This is the sliding jaw of a drill-press vise. Take the foot of its clamping face as zero; it rides there on two flat ways, 80 mm wide overall.

The ways are 8 mm thick, with a 26 mm slot between them whose end corners have 4 mm radius. A keeper plate, 42 x 18 x 4 mm with one central M6 screw, runs under the ways and must hold the jaw down.

The vise screw comes from behind, 9 mm up. Its end is 10.3 mm across, with a flat tip of 9.7 mm. A groove 5 mm wide and 6.6 mm across at its floor is centred 6.5 mm from the tip. The screw pushes with 2,000 N and must also pull the jaw back. At full opening its nut stands 35 mm behind the clamping face.

The face takes a plate 80 x 18 x 3 mm, with two M4 screws 56 mm apart, 14 mm up. The plate's top edge is at 21 mm. Volume is 10,000 a year, for oily, dusty workshops.

The jaw takes 2,000 N from a small screw tip and spreads it over 80 mm. Grey iron is good in compression, and sand casting gives the stepped back at low cost. Face, sole and tongue are milled.

The jaw is 14 mm thick below its top edge. A pad about 28 mm wide deepens it to 20 mm round the screw's hole, which is 10.5 mm wide and 11 mm deep. That leaves 9 mm of iron in front; without the pad it would be 3 mm. The tip pushes on the hole's flat floor with 2,000 / 74 = 27 MPa. A 3 mm pin beside the screw's axis lies in the groove with play and only pulls the jaw back. Its hole goes right through, so that a punch can drive it out once the keeper, which covers the hole's lower end, is off.

Work held at the top edge is 12 mm above the screw and tips the jaw with 2,000 x 0.012 = 24 N m. The keeper resists this. It sits under a tongue 8.1 mm deep, 0.1 mm more than the ways. The tongue is 25.8 mm wide, and its rear corners are cut off to clear the slot's radii.

CAD program (build123d, mm):

```python
"""Vise jaw."""

from build123d import *

X, Y, Z = Vector(1, 0, 0), Vector(0, 1, 0), Vector(0, 0, 1)
CUT = Mode.SUBTRACT
END_PLAY = 0.1
BLEND = 2
STOCK = 2
VISE_L = 155
VISE_W = 80
WAY_H = 26
WAY_T = 8
WAY_GAP = 26
JAW_H = 47
JAW_T = 14
JAW_PAD = (30, 6)
JAW_SCREW_X = 28
JAW_SCREW_H = 40
JAW_PIN = (3, 16)
JAW_SHOULDER = [(12, 0), (12.5, 3), (JAW_T, 4), (JAW_T + JAW_PAD[1], 4.5)]  # behind the sliding jaw's face, below its top
JAW_BACK, JAW_TAP, TONGUE_L, TONGUE_Z, WAY_R = -JAW_T - JAW_PAD[1], 9, 18, -WAY_T - END_PLAY, 4
KEEPER_TAP = 8
VISE_SCREW_H = 35
VISE_SPIGOT = (10.5, 11)
JAW_PIN_IN = 5
JAW_PIN_X = 5
HEAD_DRAFT = 1.2


def at(origin, way=Z, x_dir=None):
    """A place whose z axis points along way."""
    return Plane(origin, x_dir or (Y if abs(way.X) > 0.999 else X - way * way.X), way).location


def boss(start, way, d, length, taper=0, mode=Mode.ADD):
    with BuildSketch(Plane(at(start, way))) as disc:
        Circle(d / 2)
    extrude(disc.sketch, length, taper=taper, mode=mode)


def drill(start, way, d, depth):
    boss(start, way, d, depth, mode=CUT)


def block(xs, ys, zs, r=0, along=Axis.Z, mode=Mode.ADD):
    """A box between limits; its edges along one axis (or all, with None) are rounded."""
    with BuildPart() as box:
        with Locations((sum(xs) / 2, sum(ys) / 2, sum(zs) / 2)):
            Box(*(abs(b - a) for a, b in (xs, ys, zs)))
        if r:
            fillet(box.edges().filter_by(along) if along else box.edges(), r)
    add(box.part, mode=mode)


def prism(plane, points, span, r=0, mode=Mode.ADD, taper=0):
    """A polygon, extruded between two distances from its plane."""
    with BuildSketch(plane.offset(min(span))) as outline:
        Polygon(*points, align=None)
        if r:
            fillet(outline.vertices(), r)
    extrude(outline.sketch, max(span) - min(span), dir=plane.z_dir, taper=taper, mode=mode)


def wide(width, middle=0):
    return (middle - width / 2, middle + width / 2)


def jaw_casting():
    """With stock on face, sole and tongue. Origin: the foot of the finished face, on the ways."""
    high, pad_w, s = JAW_H - WAY_H, JAW_PAD[0], STOCK
    front = [(pad_w / 2, TONGUE_Z - s), (pad_w / 2, -s), (VISE_W / 2, -s), (VISE_W / 2, high)]
    plan = [(pad_w / 2 - 0.9, JAW_BACK), (pad_w / 2 - 0.6, -JAW_T), (VISE_W, -JAW_T), (VISE_W, s)]
    with BuildPart() as jaw:
        prism(Plane.XY, plan + [(-x, y) for x, y in plan[::-1]], (-high, high))
        fillet(jaw.edges().filter_by(Axis.Z).filter_by_position(Axis.X, -pad_w, pad_w), BLEND)
        prism(Plane.XZ, front + [(-x, z) for x, z in front[::-1]], (-s, -JAW_BACK), BLEND, Mode.INTERSECT, HEAD_DRAFT)
        prism(Plane.YZ, [*[(-back, high - down) for back, down in JAW_SHOULDER], (JAW_BACK, high)], wide(VISE_W), mode=CUT)
    return jaw.part


def jaw_tongue():
    """The corners of the tongue that runs between the ways."""
    half = [(WAY_GAP / 2 - END_PLAY, 0), (WAY_GAP / 2 - END_PLAY, WAY_R - TONGUE_L), (WAY_GAP / 2 - WAY_R, -TONGUE_L)]
    return half + [(-x, y) for x, y in half[::-1]]


high = JAW_H - WAY_H
with BuildPart() as jaw:
    add(jaw_casting())
    block(wide(2 * VISE_W), (-VISE_L, 0), (0, JAW_H), mode=Mode.INTERSECT)
    prism(Plane.XY, jaw_tongue(), (TONGUE_Z, 0))
    drill((0, JAW_BACK, VISE_SCREW_H - WAY_H), Y, *VISE_SPIGOT)  # its flat floor takes the screw's thrust
    drill((JAW_PIN_X, JAW_BACK + JAW_PIN_IN, TONGUE_Z), Z, JAW_PIN[0], JAW_H)  # right through, so that a punch drives the pin out once the keeper is off
    for side in (-1, 1):
        drill((side * JAW_SCREW_X, 0, JAW_SCREW_H - WAY_H), -Y, 4, JAW_TAP)
    drill((0, -TONGUE_L / 2, TONGUE_Z), Z, 6, KEEPER_TAP)  # keeper screw

result = jaw.part
```
